This cover closes the front of a truck's left-hand outrigger over a safety scanner and a camera. It must lift off for service.

Datum: the outrigger's outer front corner on its top ledge; u inward, v rearward, w up.
- Scanner: centred at u 67, v 70. Its body is 80 mm square, turned 45°, with a display facing the corner, centred at w 29. Its round head, up to 76 mm across, rises to w 95 and scans level at w 70, from ahead to along the flank.
- Camera: 90 x 25 x 25 mm at u 174, v 17, looking forward. Its lenses lie from u 144 to 204, at w 12.5.
- Two posts with M6 threads at u 143, v 180 and 320; tops at w 60.
- A wall starts at v 90, with its outer face at u 228. The next cover starts at v 362.

Keep within the outrigger's front and side faces. Expect dust and knocks from pallets. 20 a year.

The scan plane at w 70 sets the height. The hood's top is at w 62, a 2 mm sheet resting on the posts, so the beam passes 8 mm above it. The scanner's head comes up through an 80 mm hole, which clears its widest part by 2 mm all round when the hood is lifted off.

Twenty a year suit laser-cut DC01 with folded edges. Four flanges turn down: inner side, front, corner and outer side. The inner flange stops at v 90, where the wall takes over. The flanges end 0.5 mm above the ledge.

The corner is cut at 45° by 61 mm, which sets that flange parallel to the scanner's display. A 70 x 24 mm window there shows it. The camera looks through an 88 x 18 mm slot in the front flange, which spans all its lenses. Two 6.6 mm holes fit the posts.

The model, in OpenSCAD:

```openscad
// Far nose hood, for the left-hand outrigger.
//
// x runs outward from the truck's middle, y rearward from its front, and z = 0 is the hood's top: u = 650 - x, v = y, w = z + 62.

$fn = 96;

CLEAR_6 = 6.6;  // ISO 273, medium
SHEET = 2;  // all covers
BEND_R = 2;
HALF = 650;
LEDGE_Z = 260;
SPINE_FRONT = 90;
COVER_FRONT = 362;
DECK_SCREW_X = 507;
HOOD_Z = 322;
HOOD_IN = 425;
HOOD_BEVEL = 61;
POST_Y = [180, 320];  // the two posts that carry the hood
SCANNER_AT = [583, 70];
CAMERA_AT = [476, 17];
CAMERA_SLOT = [88, 18];
SCANNER_SLOT = [70, 24];
eps = 0.01;

fold = SHEET + BEND_R;
depth = HOOD_Z - LEDGE_Z - 0.5;
bevel = HOOD_BEVEL;
x0 = HOOD_IN + fold;
x1 = HALF - 1 - fold;
y1 = COVER_FRONT - 1;
skew = fold * tan(22.5);
rim = [
    [x0, SPINE_FRONT],
    [x0, fold],
    [HALF - 1 - bevel - skew, fold],
    [x1, bevel + skew],
    [x1, y1]
];

// Points of an arc around the bend's centre.
function bend(r, from, to, steps = 24) =
    [for (i = [0:steps]) let (t = from + (to - from) * i / steps)
        [r * cos(t), r * sin(t) - fold]];

// The section of a flange, folded down from a sheet whose top is y = 0; the sheet lies towards +x.
module folded() {
    polygon(concat(
        [[1, 0]],
        bend(fold, 90, 180),
        [[-fold, -depth], [-BEND_R, -depth]],
        bend(BEND_R, 180, 90),
        [[1, -SHEET]]
    ));
}

// A flange folded down along the edge a to b of the sheet; the sheet lies to the left.
module flange(a, b) {
    way = b - a;
    translate([a[0], a[1], 0])
        rotate([90, 0, atan2(way[1], way[0]) + 90])
            linear_extrude(norm(way))
                folded();
}

module top() {
    translate([0, 0, -SHEET])
        linear_extrude(SHEET)
            difference() {
                polygon(concat(rim, [[x0, y1]]));
                translate(SCANNER_AT)
                    circle(d = 80, $fn = 192);
                for (y = POST_Y)
                    translate([DECK_SCREW_X, y])
                        circle(d = CLEAR_6);
            }
}

module camera_slot() {
    r = CAMERA_SLOT[1] / 2;
    translate([CAMERA_AT[0] + 2, SHEET + eps, LEDGE_Z - HOOD_Z + 15])
        rotate([90, 0, 0])
            linear_extrude(SHEET + 2 * eps)
                hull()
                    for (side = [-1, 1])
                        translate([side * (CAMERA_SLOT[0] / 2 - r), 0])
                            circle(r);
}

module scanner_slot() {
    translate([HALF - 1 - bevel / 2, bevel / 2, LEDGE_Z - HOOD_Z + 29])
        rotate([90, 0, 45])
            linear_extrude(2 * (SHEET + 1), center = true)
                offset(r = 3)
                    square(SCANNER_SLOT - [6, 6], center = true);
}

difference() {
    union() {
        top();
        for (i = [0:len(rim) - 2])
            flange(rim[i], rim[i + 1]);
    }
    camera_slot();
    scanner_slot();
}
```
